- Drives a submersible's propeller from a planetary gearbox. One a year.
- Datum plane z = 0; z runs aft.
- Gearbox hub: bore 45, z −255 to −185, for a 14 × 9 × 56 key.
- Taper bearings 30211, bore 55, back to back: −162.75 to −140, and −22 to 0.75. An M55 × 2 nut, 14 wide, sets them from ahead.
- Seal: 55 mm, z 10 to 18. The housing's bore is 72 from z 2 to 18, then 57 to z 24.
- Propeller hub: bore 50, z 40 to 176, for a 14 × 9 × 110 key. A cap and one M16 screw hold it.
- Torque 360 N m, peak 540. Thrust up to 6.7 kN, ahead and astern.
- Oil ahead of the seal, seawater behind it.

The after end runs in seawater, so I turn the whole shaft from 316. Diameters step down both ways from one collar, which lets each bearing, hub and nut slide on from its own end.

The collar is 68 mm across and lies against the after bearing. Ahead thrust goes through it; astern thrust goes through the nut and the forward bearing. It clears the 72 mm housing by 2 mm all round.

The weakest place is the 45 mm front end with its keyway. Counting only 39.5 mm of it, the peak torque gives 45 MPa in shear. The short key presses on the shaft's keyway with 24 kN over 42 × 5.5 mm, about 104 MPa, half of 316's yield.

The propeller seats on a shoulder at z 40. The shaft ends at 174, 2 mm short of the hub's face, so the cap clamps the hub and not the shaft. An M16 thread in the end pulls it up.

The seal's lip runs on a hard track. Bare 316 has under 20 HRC where the lip wants at least 45, and the seawater brings grit to it. So the shaft is undercut 0.2 mm deep from z 9 to 20, sprayed with chromium oxide, which has over 60 HRC, and plunge-ground back to 55 mm. Resin seals the coat's pores, or the seawater would creep through them to the steel. The model shows the undercut before it is sprayed. The seal also goes on from aft, over the edge at z 40, which can cut its lip if it is left sharp. That edge is broken by 0.5 mm, which leaves the propeller's hub a shoulder 2 mm wide, and the seal is slid on over a tapered fitting sleeve, 50 mm inside and 55 mm outside.

The model, in FreeCAD:

```python
"""Propeller shaft. It lies along z, which runs aft from the brief's datum."""

import math
import FreeCAD as App
import Part
from FreeCAD import Vector

PITCH = {3: 0.5, 4: 0.7, 5: 0.8, 6: 1, 8: 1.25, 10: 1.5, 12: 1.75, 16: 2, 20: 2.5, 22: 1.5, 24: 3, 25: 1.5, 55: 2}
KEY = {6: (6, 3.5), 8: (7, 4), 12: (8, 5), 14: (9, 5.5), 16: (10, 6)}  # DIN 6885, by width: height, depth in the shaft
TAIL_BACK = 10
TAPER_SEATS, TAPER_W = (-140, -22), 22.75  # 30211 bearings, back to back
MAIN_HUB_L = 136
PROPELLER_SEAT = 40


def turned(profile):
    """Revolves a profile of (radius, z) about z."""
    points = [Vector(r, 0, z) for r, z in profile]
    face = Part.Face(Part.makePolygon(points + points[:1]))
    return face.revolve(Vector(0, 0, 0), Vector(0, 0, 1), 360)


def tapped(size, depth):
    """A blind tapped hole down from z = 0, with the tap drill's deeper hole."""
    core, floor = (size - PITCH[size]) / 2, depth + 3 * PITCH[size]
    tip = floor + core / math.tan(math.radians(59))
    return turned([(0, 0), (size / 2, 0), (size / 2, -depth), (core, -depth), (core, -floor), (0, -tip)])


def key_seat(radius, z, width, length):
    """The seat of a DIN 6885 key, along z and centred there, from the radius down towards the axis."""
    depth = KEY[width][1]
    x, r, h = radius - depth, width / 2, (length - width) / 2
    a, b = Vector(x, -r, z - h), Vector(x, -r, z + h)
    c, d = Vector(x, r, z + h), Vector(x, r, z - h)
    outline = Part.Wire([
        Part.LineSegment(a, b).toShape(),
        Part.Arc(b, Vector(x, 0, z + h + r), c).toShape(),
        Part.LineSegment(c, d).toShape(),
        Part.Arc(d, Vector(x, 0, z - h - r), a).toShape(),
    ])
    return Part.Face(outline).extrude(Vector(depth, 0, 0))


NUT_FACE, COLLAR_FACE = TAPER_SEATS[0] - TAPER_W, TAPER_SEATS[1] + TAPER_W
SHAFT_FRONT, SHAFT_END = -252, PROPELLER_SEAT + MAIN_HUB_L - 2
SHAFT_THREAD = (NUT_FACE - 17, NUT_FACE + 1)
SHAFT_KEYS = [(22.5, -218, 14, 56), (25, PROPELLER_SEAT + MAIN_HUB_L / 2, 14, 110)]  # radius, middle, width, length


def make_propeller_shaft():
    start, end = SHAFT_THREAD
    track = [(27.5, TAIL_BACK - 1), (27.3, TAIL_BACK - 0.8), (27.3, TAIL_BACK + 9.8), (27.5, TAIL_BACK + 10)]  # under the seal's lip; sprayed chromium oxide fills it up to 55 mm
    front = [(0, SHAFT_FRONT), (21.5, SHAFT_FRONT), (22.51, SHAFT_FRONT + 1), (22.51, start), (26.3, start), (27.5, start + 1.2), (27.5, end), (26, end), (26, end + 4), (27.51, end + 4)]
    # the edge at the propeller's seat is broken, for the seal's lip passes over it
    shaft = turned([*front, (27.51, COLLAR_FACE), (34, COLLAR_FACE), (34, TAIL_BACK - 2), (27.5, TAIL_BACK - 2), *track, (27.5, PROPELLER_SEAT - 0.5), (27, PROPELLER_SEAT), (24.96, PROPELLER_SEAT), (24.96, SHAFT_END - 1), (24, SHAFT_END), (0, SHAFT_END)])
    for radius, z, width, length in SHAFT_KEYS:
        shaft = shaft.cut(key_seat(radius, z, width, length))
    shaft = shaft.cut(tapped(16, 32).translated(Vector(0, 0, SHAFT_END)))
    return shaft.removeSplitter()


result = make_propeller_shaft()
Part.show(result)
```
